Grease must stay in, and coolant out, where a spinning drive dog leaves the gear head of a lathe turret. Design the cover that holds the shaft seal there.

Zero is the head's machined end face, with distances counted outward along the dog's axis. The face is 60 × 72 mm. It has a 47 mm bore in the middle and M5 threads at ±22 mm along the short side and ±27 mm along the long one. In the bore, a bearing's outer ring ends at −3 mm and must not be pressed. A shaft nut, 38 mm across, reaches out to 9 mm. The dog, 30 mm across, begins at 10 mm. The bought lip seal is 30 × 47 × 7 mm.

A ring of 240 mm inside diameter curves round the long side, centred at −87 mm. Nothing may touch it.

The dog runs at up to 5,000 rpm. Plan for 200 pieces a year.

The cap is a block the size of the head's face, 60 × 72 mm with 8 mm corners. It is milled from C45 flat bar, bored for the seal and blackened.

Its 20 mm thickness follows from what lies inside. The dog begins 10 mm out, and the 7 mm seal sits flush with the outer face, from 13 to 20 mm, so its lip runs wholly on the dog. At that thickness the long side's ends lie √(107² + 36²) = 113 mm from the surrounding ring's centre, 7 mm inside its 120 mm radius.

Behind the seal a 41 mm bore clears the 38 mm nut by 1.5 mm all round and leaves a shoulder for the seal.

A 46.97 mm spigot centres the cap, and so the seal, on the bearing's own bore. It is 2.5 mm long and stops 0.5 mm short of the bearing ring. The four M5 screw heads sit in counterbores 5.5 mm deep, below the outer face.

The model, in FreeCAD:

```python
"""Seal cap."""

import FreeCAD as App
import Part
from FreeCAD import Vector

FIT = 0.03
CLEAR = {3: 3.4, 4: 4.5, 5: 5.5, 6: 6.6, 8: 9, 10: 11}
SINK, SUNK = {5: 9.5, 6: 11, 8: 14, 10: 17}, {5: 5.5, 6: 6.5, 8: 8.5, 10: 10.5}  # counterbores: diameter, depth
B7005 = (25, 47, 12)
NOSE_S = 87
SEAL_S = 107
DOG_D = 30
NOSE_SIZE = (60, 72)
NOSE_CORNER = 8
NOSE_SCREW = (22, 27)
CAP_SPIGOT = 2.5
DOG_SEAL = (DOG_D, 47, 7)
RING_LAND = 41


def corners(x, y):
    return [(x, y), (-x, y), (-x, -y), (x, -y)]


def bore(place, *steps):
    """Stepped hole of (diameter, depth), down from place."""
    down = Vector(0, 0, -1)
    tools = [Part.makeCylinder(d / 2, depth, place, down) for d, depth in steps]
    return tools[0].multiFuse(tools[1:])


def counterbore(place, d, sink, depth):
    return bore(place, (SINK[d], sink), (CLEAR[d], depth))


t = SEAL_S - NOSE_S
width, height = NOSE_SIZE
cap = Part.makeBox(width, height, t, Vector(-width / 2, -height / 2, 0))
cap = cap.makeFillet(NOSE_CORNER, [e for e in cap.Edges if e.BoundBox.ZLength > t / 2])

spigot = Part.makeCylinder((B7005[1] - FIT) / 2, CAP_SPIGOT, Vector(0, 0, -CAP_SPIGOT))
spigot = spigot.makeChamfer(0.5, [e for e in spigot.Edges if e.CenterOfMass.z < -CAP_SPIGOT + 0.01])
cap = cap.fuse(spigot).removeSplitter()

cap = cap.cut(bore(Vector(0, 0, t), DOG_SEAL[1:], (RING_LAND, t + CAP_SPIGOT)))
for x, y in corners(*NOSE_SCREW):
    cap = cap.cut(counterbore(Vector(x, y, t), 5, SUNK[5], t))

result = cap.removeSplitter()
Part.show(result)
```
